A field robot's wheel pod has two 38.1 mm square rails, and this part hangs the pod's pivot beneath them. Take the point midway between the rails, at their undersides, as the datum. The rails run fore and aft at 63.5 mm to either side. Each is held by a clamp 102 mm wide and 120 mm long, with four M8 bolts on a 70 mm square. Welded below are two cross walls with their outer faces 92 mm fore and aft, a hub plate between 65 and 73 mm outward, and a backing web between 120 and 128 mm outward. The pivot fills the room below, so no spanner fits there. The swinging frame's foot passes 131 mm outward; its stop blocks reach in to 117 mm and may strike the top face with 13 kN. The pivot adds 3 kN down and 1,100 N m of sideways tilt. Outdoors; 80 a year.

With no spanner room below, the clamp bolts must screw into the part itself. That settles the thickness: 8 mm S355 gives an M8 thread one diameter long. The tilt puts 1,100 / 0.127 = 8.7 kN on one rail's clamp and the downward pull another 1.5 kN, so a bolt there sees 10.2 / 4 = 2.6 kN.

It is a laser-cut rectangle, 244 by 184 mm, tapped and then coated after welding with its threads masked. The inner edge lies at 116 mm, just beyond the clamp's 114.5. The outer edge lies at 128 mm, flush with the backing web and 3 mm clear of the foot. The stop blocks therefore land on an 11 mm strip, most of it right above that web, which carries the blow down instead of letting the edge bend. The fore and aft edges are flush with the cross walls.

A 32 by 84 mm window lies under the inner rail, between its bolts.

The model, in FreeCAD:

```python
"""Cradle top. Lies under both rails; its holes are tapped, since the pivot leaves no room for a spanner below.
x points outward and z up; z = 0 is the plate's underside, so the datum at the rails' undersides is at z = 8."""

import FreeCAD as App
import Part
from FreeCAD import Vector

THICK_PLATE = 8
RAIL_X = 63.5
CLAMP_PITCH = 70
CLAMP_HOLES = [(i * CLAMP_PITCH / 2, j * CLAMP_PITCH / 2) for i in (-1, 1) for j in (-1, 1)]
CRADLE_HALF = 92
CRADLE_INNER = -116
CRADLE_OUTER = 128

top = Part.makeBox(CRADLE_OUTER - CRADLE_INNER, 2 * CRADLE_HALF, THICK_PLATE, Vector(CRADLE_INNER, -CRADLE_HALF, 0))

window = Part.makeBox(32, 84, THICK_PLATE, Vector(-RAIL_X - 16, -42, 0))
upright = [e for e in window.Edges if abs(e.CenterOfMass.z - THICK_PLATE / 2) < 1e-6]
window = window.makeFillet(12, upright)

holes = [Part.makeCylinder(4, THICK_PLATE, Vector(s * RAIL_X + y, x, 0)) for s in (-1, 1) for x, y in CLAMP_HOLES]  # M8

result = top.cut([window] + holes)
Part.show(result)
```
